A column of microplates, 127.76 mm long, needs a guide along one long side, from 63 mm above this upright's foot to at least 530 mm higher. A robot's gripper straddles the upright from above, so it must be narrower than the plates, and a sensor needs a clear central view of them, 25 mm wide or more and open at the top. The upright stands on a flat base and is held only at its foot, on a flat pedestal face in the guide's plane, 123.9 mm wide and 63 mm high with M5 threads at heights 51 and 6 (±54 from the middle) and 47 and 17 (middle); it should weigh less than 1.8 kg, bend under 1.5 mm when a hand brushes the top with 10 N, and stand wiping with ethanol, at 400 a year.

The sight gap splits this panel into two free legs, so stiffness has to come from their section. Each leg is a 5.5 mm web with a rib 10.5 mm wide, 19 mm deep in all, and the ribs' faces are the guides. A leg has about 10 300 mm⁴, but its L section also bends sideways, which leaves some 7300 mm⁴, so 10 N on one alone moves its tip 10 x 587³ / (3 x 69 000 x 7300) = 1.3 mm. Without its rib it would move over 16 mm.

The slot is 38 mm wide and the panel 122 mm, 2.9 mm inside the plate at each end for the fingers. Hollowing between the ribs brings the mass to about 1.5 kg. The bottom 63 mm stays solid for the six screws, their heads sunk 9 mm.

It is milled from 6063-T6 bar in roughing and finishing cuts, since the hollow releases stress, and then powder coated. The seat on the pedestal, the feet and the counterbore floors are masked, because coat in the screwed joint would creep and let the upright lean. The ribs lead in by 2.5 mm at 30 degrees, and their edges are rounded above the pedestal.

The part in OpenSCAD (millimetres):

```openscad
// Slot panel, lying on its outer face: x runs up from the foot, y across from the middle, z towards the plates.

$fn = 96;
eps = 0.01;

LEAD_ANGLE = 30;
LEAD_DEPTH = 2.5;
LEAD_L = LEAD_DEPTH / tan(LEAD_ANGLE);
CLEAR_D = 5.5;
CBORE_D = 9.5;
PANEL_L = 650;
PANEL_T = 19;
LEAD_X = PANEL_L - LEAD_L;
CORNER_R = 6;
RIM_R = 2;
RELIEF_DEPTH = 0.5;  // between the two feet
UPPER_SCREWS = [[51, -54], [51, 54], [47, 0], [17, 0]];
LOW_SCREW_H = 6;
SLOT_PANEL_W = 122;
SLOT_WEB = 5.5;
SLOT_RELIEF_W = 71;
SLOT_EDGE_R = 3;
SLOT_W = 38;
HOLLOW_W = 101;
RIB_RUNOUT_X = 75;  // the ribs' rounding ends above the pedestal
RIB_RUNOUT_R = 3;
SLOT_SCREWS = concat(UPPER_SCREWS, [for (i = [0, 1]) [LOW_SCREW_H, UPPER_SCREWS[i][1]]]);
SLOT_SEAT = 9;
PEDESTAL_H = 63;

module panel_blank(width, relief_w) {
    difference() {
        rotate([90, 0, 90])
            linear_extrude(PANEL_L)
                hull() {
                    for (side = [-1, 1])
                        translate([side * (width / 2 - SLOT_EDGE_R), SLOT_EDGE_R])
                            circle(SLOT_EDGE_R);
                    translate([-width / 2, SLOT_EDGE_R])
                        square([width, PANEL_T - SLOT_EDGE_R]);
                }
        hull()
            for (side = [-1, 1])
                translate([RELIEF_DEPTH - CORNER_R, side * (relief_w - CORNER_R) / 2, -eps])
                    cylinder(r = CORNER_R, h = PANEL_T + 2 * eps);
    }
}

// The outline of a hollow that starts level with the pedestal's top and runs out at the panel's top.
module open_top(width) {
    hull()
        for (x = [PEDESTAL_H + CORNER_R, PANEL_L + 2 * CORNER_R], side = [-1, 1])
            translate([x, side * (width / 2 - CORNER_R)])
                circle(CORNER_R);
}

// Section that rounds an edge at distance r from the origin
module cove(r) {
    difference() {
        translate([0, -RIM_R])
            square([r + RIM_R, RIM_R + eps]);
        translate([r + RIM_R, -RIM_R])
            circle(RIM_R);
    }
}

// Rounds an edge along +x, and the bend of radius r at its start
module edge_rounding(r) {
    rotate_extrude()
        cove(r);
    rotate([90, 0, 90])
        linear_extrude(PANEL_L)
            cove(r);
}

module slot() {
    translate([0, 0, -eps])
        linear_extrude(PANEL_T + 2 * eps)
            open_top(SLOT_W);
    // Rounded rim on the outer face
    mirror([0, 0, 1]) {
        for (side = [0, 1])
            mirror([0, side, 0])
                translate([PEDESTAL_H + CORNER_R, SLOT_W / 2 - CORNER_R, 0])
                    edge_rounding(CORNER_R);
        translate([PEDESTAL_H + CORNER_R, CORNER_R - SLOT_W / 2, 0])
            rotate([90, 0, 180])
                linear_extrude(SLOT_W - 2 * CORNER_R)
                    cove(CORNER_R);
    }
}

module counterbore_hole() {
    translate([0, 0, -eps]) {
        cylinder(d = CLEAR_D, h = PANEL_T + 2 * eps);
        cylinder(d = CBORE_D, h = SLOT_SEAT + eps);
    }
}

difference() {
    panel_blank(SLOT_PANEL_W, SLOT_RELIEF_W);
    slot();
    // Hollow between the two guide ribs
    translate([0, 0, SLOT_WEB])
        linear_extrude(PANEL_T)
            open_top(HOLLOW_W);
    // Lead-in on the ribs
    rotate([90, 0, 0])
        linear_extrude(2 * SLOT_PANEL_W, center = true)
            polygon([
                [LEAD_X - LEAD_L, PANEL_T + LEAD_DEPTH],
                [PANEL_L + LEAD_L, PANEL_T - 2 * LEAD_DEPTH],
                [PANEL_L + LEAD_L, PANEL_T + LEAD_DEPTH]
            ]);
    // The ribs' edges are rounded above the pedestal
    for (side = [0, 1])
        mirror([0, side, 0]) {
            translate([RIB_RUNOUT_X, SLOT_PANEL_W / 2 + RIB_RUNOUT_R, PANEL_T])
                mirror([0, 1, 0])
                    edge_rounding(RIB_RUNOUT_R);
            translate([RIB_RUNOUT_X, HOLLOW_W / 2 - RIB_RUNOUT_R, PANEL_T])
                edge_rounding(RIB_RUNOUT_R);
        }
    for (p = SLOT_SCREWS)
        translate([p[0], p[1], 0])
            counterbore_hole();
}
```
